Under a refrigerator's ceiling hangs a cover that carries the air fan and the lamp. Datum: the fan's axis at the ceiling; x to the right, y to the rear.

- Four M4 studs at x = ±280, y = -175.3 and +164.7, with spacers that end 20 mm below the ceiling.
- The fan is 120 x 120 x 38 mm, 0.3 kg, with holes on a 105 mm square. It draws air from below and stands up into a shaft in the ceiling. Its bore is 115.6 mm, its hub 54 mm.
- A lamp board, 280 x 20 mm, shines down at y = -160. Its two M3 standoffs are 266 mm apart. Below it a clear lens, 246 x 34 x 1.5 mm, is glued onto the cover's upper face.
- At the rear an air guide, 585 mm wide, stands at y = 199.4.
- Air may reach the fan only from below it. A 12 mm finger must not reach the blades.
- Room: 600 mm wide, forward to y = -230.
- Wiped with ethanol; condensation. 1,500 a year.

Ethanol and condensation call for stainless 304. A 1 mm sheet, laser-cut and folded into a shallow tray, needs no press tool. It measures 585 x 409 mm. Its four flanges rise 21 mm to the ceiling, so they close the space round the fan and stiffen the sheet that carries it. The corners are relieved for folding and leak a little.

The grille is cut into the same sheet: 11 slots, 7 mm wide at 10 mm pitch, too narrow for a finger. Their lengths follow the fan's bore. They open about 7,160 mm², or 68% of the fan's bore; the loss of air is to be tested.

A 230 x 20 mm window, closed by the lens, lets the lamp shine through, with a 4.2 mm hole beyond each end for the standoffs. The holes for studs and fan screws are 4.8 mm, to take up the tolerance of folding and of the studs.

The part in build123d (millimetres):

```python
"""Fan cover. The origin is the middle of the sheet's underside, 5.3 mm in front of the fan's axis and 21 mm below the ceiling; z points up.
LINER_BACK, GUIDE_Y, COVER_FRONT, COVER_Y, FAN_Y and LIGHT_Y count from the cabinet's front."""

from math import radians, sqrt, tan
from build123d import *

LINER = 0.6
SHEET = 1
CLEAR = 4.8
LINER_BACK = 865
GUIDE_W = 585
GUIDE_D = 25 + LINER
GUIDE_Y, COVER_FRONT, COVER_H = LINER_BACK - GUIDE_D, 430, 21
COVER_Y, COVER_STUDS = (COVER_FRONT + GUIDE_Y) / 2, (560, 340)
FAN_PITCH = 105
FAN_BORE = 115.6
FAN_Y = 640
LIGHT_Y = 480
LIGHT_PITCH = 266
LIGHT_WINDOW = (230, 20)
SIDES = (-1, 1)


def grid(dx, dy, x=0, y=0):
    return [(x + i * dx / 2, y + j * dy / 2) for i in SIDES for j in SIDES]


def strip(points, t, radii=None):
    """Section of bent sheet. The metal lies left of the path; inside radii are one thickness unless given."""
    ways = [(Vector(b) - Vector(a)).normalized() for a, b in zip(points, points[1:])]
    stations = [(Vector(points[0]), ways[0])]
    for corner, a, b, r in zip(points[1:], ways, ways[1:], radii or [t] * len(ways)):
        setback = (r + t * (a.cross(b).Z > 0)) * tan(radians(a.get_angle(b) / 2))
        stations += [(Vector(corner) - a * setback, a), (Vector(corner) + b * setback, b)]
    stations.append((Vector(points[-1]), ways[-1]))
    near, far = [[at + Vector(-way.Y, way.X) * depth for at, way in stations] for depth in (0, t)]
    with BuildSketch() as section:
        with BuildLine():
            for k, way in enumerate(ways):
                for side in (near, far):
                    Line(side[2 * k:2 * k + 2])
                    if k:
                        TangentArc(side[2 * k], side[2 * k - 1], tangent=-way)
            Line(near[0], far[0])
            Line(near[-1], far[-1])
        make_face()
    return section.sketch


def channel(width, height, t, radius=None):
    return strip([(-width / 2, height), (-width / 2, 0), (width / 2, 0), (width / 2, height)], t, [radius or t] * 2)


def pan(width, depth, t, side_h, end_h, end_l=None):
    """Sheet on z = 0 with four flanges folded up and relieved corners."""
    with BuildPart() as part:
        with BuildSketch(Plane.XZ):
            add(channel(width, side_h, t))
        extrude(amount=depth / 2 - 2 * t, both=True)
        with BuildSketch(Plane.YZ):
            add(channel(depth, end_h, t))
        extrude(amount=(end_l or width - 4 * t) / 2, both=True)
    return part.part


def grille():
    """Slots too narrow for a finger, and the fan's screw holes."""
    with BuildSketch() as holes:
        for y in range(-50, 51, 10):
            with Locations((0, y)):
                SlotOverall(round(sqrt(FAN_BORE ** 2 - 4 * y * y)), 7)
        with Locations(*grid(FAN_PITCH, FAN_PITCH)):
            Circle(CLEAR / 2)
    return holes.sketch


with BuildPart() as part:
    add(pan(GUIDE_W, GUIDE_Y - COVER_FRONT, SHEET, COVER_H, COVER_H))
    with BuildSketch():
        with Locations((0, FAN_Y - COVER_Y)):
            add(grille())
        with Locations(*grid(*COVER_STUDS)):
            Circle(CLEAR / 2)
        with Locations((0, LIGHT_Y - COVER_Y)):
            RectangleRounded(*LIGHT_WINDOW, 4)
            with GridLocations(LIGHT_PITCH, 0, 2, 1):
                Circle(2.1)
    extrude(amount=SHEET, mode=Mode.SUBTRACT)

result = part.part
```
